A gas spring hangs between two overhung pins on a robot arm. Design the pin; one fits both ends, 300 a year.

From the face of its boss: the spring's eye, with a spherical bearing bored 35 and a spacer of 45 outside diameter on either side, needs 41 mm of pin and must be kept from sliding off. The pull is 31 kN, square to the pin, 20.5 out from the face. At one end it turns through 162° as the arm moves, so bending reverses.

The boss is ductile iron and can be bored and threaded up to 90 mm deep. Keep the pressure in it under 125 MPa. Fitters reach the pin only from the outer end, with a spanner. At the arm's zero a 6 mm gauge enters that end on the axis, 8 deep.

The pull tips the pin in its boss, so the seat's depth matters most. I let 55 mm of the 35 mm shank into the iron, of which 50 bear. The mouth sees 31,000 / (35 x 50) + 6 x 31,000 x 46.5 / (35 x 50²) = 117 MPa, under the 125 allowed. The shank bends with 151 MPa at the face.

An M16 thread behind the seat only keeps the pin in. Between the two is a neck 13 mm across and 12 long with 4 mm radii. It gives as the pin tilts, and has no sharp corner for reversed bending to crack.

It is turned from hexagon bar, so the 50 mm head is there already; it takes the spanner and covers the 45 mm spacer. 16MnCr5 lets the shank be case-hardened and ground to 34.99 while the thread stays soft and tough. The gauge hole is reamed in the head.

The model, in build123d:

```python
"""Pivot pin."""

import math
from collections import namedtuple
from build123d import *

Cut = namedtuple("Cut", "place points d depth kind lead boss slope", defaults=(0, 0, 45))
PITCH = {3: 0.5, 4: 0.7, 5: 0.8, 6: 1, 8: 1.25, 10: 1.5, 12: 1.75, 16: 2, 20: 2.5}
TAP_RUNOUT = 3  # pitches of drilled hole under a blind thread
GAUGE = 6
PORT = 10
PORT_THREAD = 12
FLAT_CORNER = 10
CENTRE = ((0, 0),)
DOWN = (Align.CENTER, Align.CENTER, Align.MAX)
TO_FRONT = Rot(90, 0, 0)


def lift(z):
    return Pos(0, 0, z)


def bore(place, d, depth, points=CENTRE, lead=0, slope=45):
    return Cut(place, points, d, depth, "bore", lead, 0, slope)


def places(cut, frame=Location()):
    return [frame * cut.place * Pos(*p) for p in cut.points]


def machine(*cuts):
    """Takes the cuts out of the part that is being built."""
    for cut in cuts:
        with BuildSketch(*(Plane(p) for p in places(cut))) as outline:
            if isinstance(cut.d, tuple):
                RectangleRounded(*cut.d, FLAT_CORNER)
            else:
                Circle(cut.d / 2)
            if cut.boss:
                Circle(cut.boss / 2, mode=Mode.SUBTRACT)
        extrude(outline.sketch, -cut.depth, mode=Mode.SUBTRACT)
        with Locations(*places(cut)):
            if cut.kind == "tap":
                Cylinder(round(cut.d - PITCH[cut.d], 1) / 2, cut.depth + TAP_RUNOUT * PITCH[cut.d], align=DOWN, mode=Mode.SUBTRACT)
            if cut.kind == "port":
                Cylinder(PORT / 2, PORT_THREAD, align=DOWN, mode=Mode.SUBTRACT)
            if cut.lead:
                Cone(cut.d / 2, cut.d / 2 + cut.lead, cut.lead / math.tan(math.radians(cut.slope)), align=DOWN, mode=Mode.SUBTRACT)


SPRING_EYE = 40
SPRING_PIN = 35
SPRING_GAP = SPRING_EYE / 2 + 0.5
PIN_SEAT, PIN_THREAD, PIN_RELIEF, PIN_HEAD = 55, (16, 33), (13, 12), (50, 7)
PIN_FILLET = 4
PIN_PLAY = 0.01
PIN_LEAD = (1.5, 4)
PIN_ZERO = bore(lift(2 * SPRING_GAP + PIN_HEAD[1]), GAUGE, 8)


def outline(points, plane=Plane.XY):
    """A polygon; a third number rounds its corner."""
    flat = [p[:2] for p in points]
    area = sum(a[0] * b[1] - a[1] * b[0] for a, b in zip(flat, flat[1:] + flat[:1]))
    with BuildSketch(plane) as sketch:
        Polygon(*flat[::1 if area > 0 else -1], align=None)
        for x, y, radius in (p for p in points if len(p) > 2):
            fillet(sketch.vertices().sort_by_distance((x, y, 0))[0], radius)
    return sketch.sketch


def turned(profile, place=Location(), mode=Mode.ADD):
    """Revolves (radius, height) about the z of the place."""
    revolve(outline(profile, Plane(place * TO_FRONT)), Axis.Z.located(place), mode=mode)


def hexagon(across, z0, z1, mode=Mode.ADD):
    with BuildSketch(Plane.XY.offset(z0)) as plan:
        RegularPolygon(across / 2, 6, major_radius=False)
    extrude(plan.sketch, z1 - z0, mode=mode)


(thread, length), (root, relief), (drop, lead), shank, top = PIN_THREAD, PIN_RELIEF, PIN_LEAD, (SPRING_PIN - PIN_PLAY) / 2, 2 * SPRING_GAP
with BuildPart() as part:
    turned(((0, -length), (root / 2, -length), (thread / 2, 2 - length), (thread / 2, -relief), (root / 2, (thread - root) / 2 - relief, PIN_FILLET),
            (root / 2, 0, PIN_FILLET), (shank - drop, 0), (shank, lead), (shank, PIN_SEAT + top), (0, PIN_SEAT + top)), lift(-PIN_SEAT))
    hexagon(PIN_HEAD[0], top, top + PIN_HEAD[1])
    machine(PIN_ZERO)

result = part.part
```
